Under the 8 mm steel chassis plate of a floor-sweeping robot, a roller deck and a mop each swing on two hinge points, and this part carries one such point. Taking the middle of its contact with the plate's underside as datum, the plate has M5 threads 13 mm ahead and 13 mm behind, and the hinge axis runs crosswise 30 mm below, where a shoulder screw enters from the side with an M6 end 11 mm long, undercut over its first 2.6 mm. If the deck jams against something, the wheels can pull with 250 N fore and aft on each hinge; with four in every machine, 9,600 are used a year.

This is a plain block, sawn from 6063-T6 flat bar, drilled and tapped, which suits 9,600 a year without any tooling.

It is 12 mm thick, so it takes the whole of the shoulder screw's M6 end. The 8.4 mm of thread beyond the undercut are 1.4 times the diameter. It is 42 mm high, so M5 x 50 screws put in from below pass through it and fill the 8 mm of thread in the plate.

The block is 40 mm long fore and aft. A pull of 250 N at 30 mm makes 7.5 N m, which tips it about one end. The far screw stands 20 + 13 = 33 mm from that end and takes 7,500 / 33 = 227 N, little for an M5. The two 5.5 mm holes leave 3.25 mm of wall on each side and pass clear of the hinge thread.

CAD program (CadQuery, mm):

```python
"""Hanger. Carries a hinge of the roller deck or the mop; its top lies on z = 0."""

import cadquery as cq

CHASSIS_Z0 = 118
HINGE_Z = 88
HANGER, HANGER_PITCH = (12, 40, 42), 26

CLEARANCE = {3: 3.4, 3.5: 4, 4: 4.5, 5: 5.5, 6: 6.6, 8: 9}  # ISO 273, medium

width, length, height = HANGER

hanger = (
    cq.Workplane("XY")
    .rect(width, length)
    .extrude(-height)
    .faces(">Z")
    .workplane(origin=(0, 0, 0))
    .rarray(1, HANGER_PITCH, 1, 2)
    .hole(CLEARANCE[5])
    .faces(">X")
    .workplane(origin=(0, 0, HINGE_Z - CHASSIS_Z0))
    .hole(6)
)

result = hanger
```
